A robot's camera head turns on a small servo, whose plastic horn is pressed into the underside of a turntable. This part keeps the horn there. Datum: pan axis, with z = 0 on the turntable's underside.
- Turntable: disc of 15.5 mm radius, cut straight 13.5 mm ahead of the axis.
- Horn: arm flush with z = 0, reaching 11.8 mm to the rear; its 7 mm hub stands 1.3 mm below.
- Pilot holes for countersunk 2 x 6 mm self-tapping screws (4 mm heads) at 8.5 mm to the left and right of the axis.
- The robot's roof lies at z = -1.8, and the head turns 60° each way over it.
- Pupils will lift the robot, up to 8 N, by its head.
- 20 a year, indoors.

Only 1.8 mm lies between turntable and roof. A plate of 1.5 mm leaves 0.3 mm to run, so nothing may stand proud, and the screw heads are sunk into it.

It takes the disc's full outline. That covers the whole horn arm and gives the plate width where it bends: lifted by the head, 8 N over the 17 mm between the screws makes 34 N mm, and the 21 mm of plate beside the hub hole carries this at about 4 MPa.

The hub passes through a 7.3 mm hole with a small lead-in, free of the clamp, so that it is centred by the turntable alone. PLA is strong enough, and a flat plate prints in minutes with its countersinks upward.

The part in OpenSCAD (millimetres):

```openscad
// Horn clamp.
// Shuts the pan horn into the turntable, whose underside (the brief's z = 0)
// is at z = 57.8 here; the front is toward -y.

$fn = 96;

CLEAR = 2.0;
HEAD = 4.0;
PLAY = 0.3;  // running clearance of printed faces
LEAD_IN = 0.3;
HUB = 7.0;
TABLE_RADIUS = 15.5;
TABLE_UNDER = 57.8;
CLAMP_THICK = 1.5;
TABLE_FRONT = 13.5;
CLAMP_SCREWS = [[-8.5, 0], [8.5, 0]];
eps = 0.01;

// A hole that goes down from z = 0, with a 90 degree mouth of that width a side.
module bore(diameter, depth, mouth) {
    rotate_extrude()
        polygon([
            [0, -depth - eps],
            [diameter / 2, -depth - eps],
            [diameter / 2, -mouth],
            [diameter / 2 + mouth + eps, eps],
            [0, eps]
        ]);
}

module countersunk(depth, diameter = CLEAR) {
    bore(diameter, depth, (HEAD - diameter) / 2);
}

module table_outline() {
    difference() {
        circle(TABLE_RADIUS);
        translate([-TABLE_RADIUS, -TABLE_FRONT - 5])
            square([2 * TABLE_RADIUS, 5]);
    }
}

module horn_clamp() {
    difference() {
        translate([0, 0, TABLE_UNDER - CLAMP_THICK])
            linear_extrude(CLAMP_THICK)
                table_outline();

        translate([0, 0, TABLE_UNDER])
            bore(HUB + PLAY, CLAMP_THICK, LEAD_IN);

        // The screws go in from below.
        for (p = CLAMP_SCREWS)
            translate([p.x, p.y, TABLE_UNDER - CLAMP_THICK])
                mirror([0, 0, 1])
                    countersunk(CLAMP_THICK);
    }
}

horn_clamp();
```
